One of twelve coils in a servo motor's stator, each round its own tooth; 96,000 a year. Four in series make a phase. Radii are from the shaft axis, heights from the stack's end, mm.

1. The insulated tooth is 7.5 wide, with rounded ends. Wire may lie from 27.5 to 39.75 out along it.
2. The stack is 76.5 long, with 2.7 of insulator at each end.
3. Neighbouring teeth stand at 30°. A needle 2.5 wide must still pass between finished coils.
4. Each turn in a phase gives 0.00638 N·m per ampere, and 1.47 V between the motor's leads at 3500 rpm. The motor must hold 6.21 N·m on 10 A and run from 230 V.
5. Both ends are soldered into a board whose far face is 15.7 above the stack.
6. Winding temperature up to 140 °C.

Current and voltage bracket the turns. At 10 A a phase needs about 97; at 230 V it can't pass 156, less the drops in the winding. I choose 28 per coil, 112 per phase: 8.7 A at stall and 165 V at full speed.

Copper wire of 1.06 mm, 1.157 mm over its enamel, is laid on the tooth by a needle. The turns lie in four nested layers of 10, 8, 7 and 3, at 1.19 mm pitch. The upper layers stop further out, where the slot is wider, so 3 mm stays open between two coils for the needle. A coil has about 5.6 m of wire and 0.11 Ω cold.

Half circles join the straight runs beyond the insulator. At the lead end they lift over the turns below them, by up to 2.3 mm. Start and finish both rise 16.3 mm from the stack, 0.6 mm beyond the board, for soldering.

CAD program (build123d, mm):

```python
"""Coil. X runs outward along the tooth from the shaft axis. z = 0 is the stack's end away from the leads; the brief's heights start at its other end, z = 76.5."""

import math
from build123d import *

STACK_L = 76.5
TOOTH_W = 7
LINER_T = 0.25
LINER_PROUD = 2.5
BASE_PLATE = LINER_PROUD + 0.2  # of the insulator; the ledge above it keeps the liner in place
WIRE = 1.157
WIRE_PITCH = 1.19
OUTER_LANE = 39.15
LAYER_LANES = [range(9, -1, -1), range(8), range(6, -1, -1), range(3)]  # 28 turns in nested layers, stepped to leave 3 between two coils for the needle
CROSSOVERS = [*[0] * 9, 0.9, 1.1, *[0.2] * 6, 1.2, *[0.8] * 3, 0.9, 1.3, 1.3, 2.1, 2.3, 1.5]  # how far each turn lifts over those before it at the lead end
CORE_HALF = TOOTH_W / 2 + LINER_T
INSULATOR_H = 12.1
CARRIER_T = 2
BOARD_T = 1.6
BOARD_TOP = INSULATOR_H + CARRIER_T + BOARD_T
TAIL = BOARD_TOP + 0.6


def coil_turns():
    """(x, y, layer) of each turn beside its tooth. No later turn covers the first, so that the start lead gets out."""
    rise = WIRE_PITCH * math.sin(math.radians(60))
    return [(OUTER_LANE - (k + layer % 2 / 2) * WIRE_PITCH, CORE_HALF + WIRE / 2 + layer * rise, layer) for layer, lanes in enumerate(LAYER_LANES) for k in lanes]


def coil_runs():
    """The straight runs of the wire, as (start, end); half circles join them beyond the ends of the liners."""
    backs = [STACK_L + TAIL, *[STACK_L + BASE_PLATE + lift for lift in CROSSOVERS], STACK_L + TAIL]
    return [run for (x, y, _), start, end in zip(coil_turns(), backs, backs[1:]) for run in (((x, -y, start), (x, -y, -BASE_PLATE)), ((x, y, -BASE_PLATE), (x, y, end)))]


runs = coil_runs()
with BuildPart() as coil:  # 28 turns of enamelled wire
    with BuildLine() as wire:
        for (start, end), following in zip(runs, runs[1:] + [None]):
            run = Line(start, end)
            if following:
                TangentArc(end, following[0], tangent=run % 1)
    with BuildSketch(Plane(runs[0][0], z_dir=(0, 0, -1))):
        Circle(WIRE / 2)
    sweep(path=Wire(wire.edges()))

result = coil.part
```
